Design the internal carrier of a serving robot's base: it steadies the battery and holds the electronics. 2,000 a year, dry indoor use.

Datum: top of the bottom plate, on the robot's centre; x right, y forward.

- Battery: 160 × 120 × 180 mm, 5.8 kg, centred at y 12, standing at z −6; lifted out upward. Jolts of 2 g sideways.
- Plate threads: M5 at x ±112, y −40 and 64.
- Power board, 180 × 110 mm, centred at y −108: six M3 standoffs at x 0 and ±85, 100 mm apart in y.
- Control board, 90 × 60 mm, centred at y 111: four standoffs at 82 × 52 mm.
- Computer, 0.34 kg and 41 mm high with fan and screws, hanging below: M3 at 120 × 68 mm round y 116.
- Two camera brackets, hanging below: M4 at (±30.1, 199.1) and (±53.5, 194.1).
- Room: below z 175, but ahead of y 147 below z 124, under the lidar's slot; ahead of y 134 above z 72, over the front casters' bridge; within x ±120 between y 81 and 123, and ±117 at y 102.

Everything here mounts on flat faces at one level, so I choose a bridge of 2 mm DC01 sheet, laser cut with four bends and zinc plated. New hole patterns then need no tool.

The shelf's underside is 116 mm above the plate. That is about two thirds up the battery, high enough to stop it rocking, and it leaves room for computer and fan below and the boards above. The opening is 162 × 122 mm, 1 mm of play all round.

Legs 160 mm long stand beside the battery, with feet turned outward to x ±119 so their screws can be reached from above. The shelf reaches 102 mm behind the legs for the power board and 116 mm in front for the rest.

The front carries about 6 N at 60 mm from the legs, and its own sheet adds 3.4 N at 58 mm. Together that is 0.56 N m, or 4.5 MPa across the 188 mm width, so it needs no flange.

The part in OpenSCAD (millimetres):

```openscad
// Battery bay. A bridge that guides the battery; its rear shelf carries the power board, its front shelf the control board, the computer and the depth cameras.

$fn = 96;
eps = 0.01;

SIDES = [1, -1];  // right, left
CLEAR_4 = 4.5;  // ISO 273 clearance holes
CLEAR_5 = 5.5;
STANDOFF_D = 4.2;
CLINCH_3 = 4.2;  // holes for self-clinching nuts
SHEET = 2;
PLATE_Z = 33;
PLATE_T = 6;
PLATE_TOP = PLATE_Z + PLATE_T;
BATTERY = [160, 120, 180];
BATTERY_Y = 12;
BATTERY_PLAY = 1;
BAY_Z = 155;
BAY_HALF = 100;
BAY_FOOT = 119;
BAY_LEG = 160;
BAY_REAR = -170;
BAY_FRONT = 208;
BAY_SCREWS = [for (y = [52, -52], s = SIDES) [s * 112, BATTERY_Y + y]];
POWER_AT = [0, -108];
POWER_HOLES = [for (x = [-85, 0, 85], y = [-50, 50]) [x, y]];
CONTROL_AT = [0, 111];
CONTROL_HOLES = [for (x = [-41, 41], y = [-26, 26]) [x, y]];
COMPUTER_Y = 116;
COMPUTER_PITCH = [120, 68];
// camera brackets: robot's centre to bend, splay in degrees, bend back to screws, screw pitch
CAMERA_R = 232;
CAMERA_SPLAY = 12;
CAMERA_FOOT = 31;
BRACKET_PITCH = 24;

low = SHEET / 2;
under = BAY_Z - PLATE_TOP;

function corners(pitch) = [for (a = SIDES, b = SIDES) [a * pitch.x / 2, b * pitch.y / 2]];

function both_sides(points) = concat(
    points,
    [for (i = [len(points) - 1:-1:0]) [-points[i][0], points[i][1], points[i][2]]]
);

function toward(a, b) = let (d = [b[0] - a[0], b[1] - a[1]]) d / norm(d);

// A right-angled polygon through [x, y, corner radius].
module rounded(points) {
    n = len(points);
    steps = $fn / 4;
    polygon([
        for (i = [0:n - 1])
            let (
                p = points[i],
                r = p[2],
                u = toward(p, points[(i + n - 1) % n]),
                v = toward(p, points[(i + 1) % n]),
                centre = [p[0], p[1]] + r * (u + v)
            )
            for (k = [0:r > 0 ? steps : 0])
                let (t = 90 * k / steps)
                centre - r * (v * cos(t) + u * sin(t))
    ]);
}

module rounded_rectangle(size, r) {
    offset(r = r) square([size.x - 2 * r, size.y - 2 * r], center = true);
}

// The section of the bridge; the inner radius of its bends is one thickness.
module bridge_section() {
    rounded(both_sides([
        [BAY_HALF - low, under, SHEET],
        [BAY_HALF - low, 0, 2 * SHEET],
        [BAY_FOOT, 0, 0],
        [BAY_FOOT, SHEET, 0],
        [BAY_HALF + low, SHEET, SHEET],
        [BAY_HALF + low, under + SHEET, 2 * SHEET]
    ]));
}

module battery_way() {
    translate([0, BATTERY_Y])
        rounded_rectangle([BATTERY.x + 2 * BATTERY_PLAY, BATTERY.y + 2 * BATTERY_PLAY], 3);
}

module holes(places, diameter) {
    for (place = places)
        translate([place.x, place.y, -eps])
            cylinder(d = diameter, h = under + SHEET + 2 * eps);
}

difference() {
    union() {
        translate([0, (BAY_FRONT + BAY_REAR) / 2, under])
            linear_extrude(SHEET)
                rounded_rectangle([2 * BAY_HALF - 12, BAY_FRONT - BAY_REAR], 8);
        translate([0, BATTERY_Y, 0])
            rotate([90, 0, 0])
                linear_extrude(BAY_LEG, center = true)
                    bridge_section();
    }
    translate([0, 0, -eps])
        linear_extrude(under + SHEET + 2 * eps)
            battery_way();

    holes(BAY_SCREWS, CLEAR_5);
    translate(POWER_AT) holes(POWER_HOLES, STANDOFF_D);
    translate(CONTROL_AT) holes(CONTROL_HOLES, STANDOFF_D);
    translate([0, COMPUTER_Y]) holes(corners(COMPUTER_PITCH), CLINCH_3);
    for (s = SIDES)
        rotate([0, 0, -s * CAMERA_SPLAY])
            holes([for (t = SIDES) [t * BRACKET_PITCH / 2, CAMERA_R - CAMERA_FOOT]], CLEAR_4);
}
```
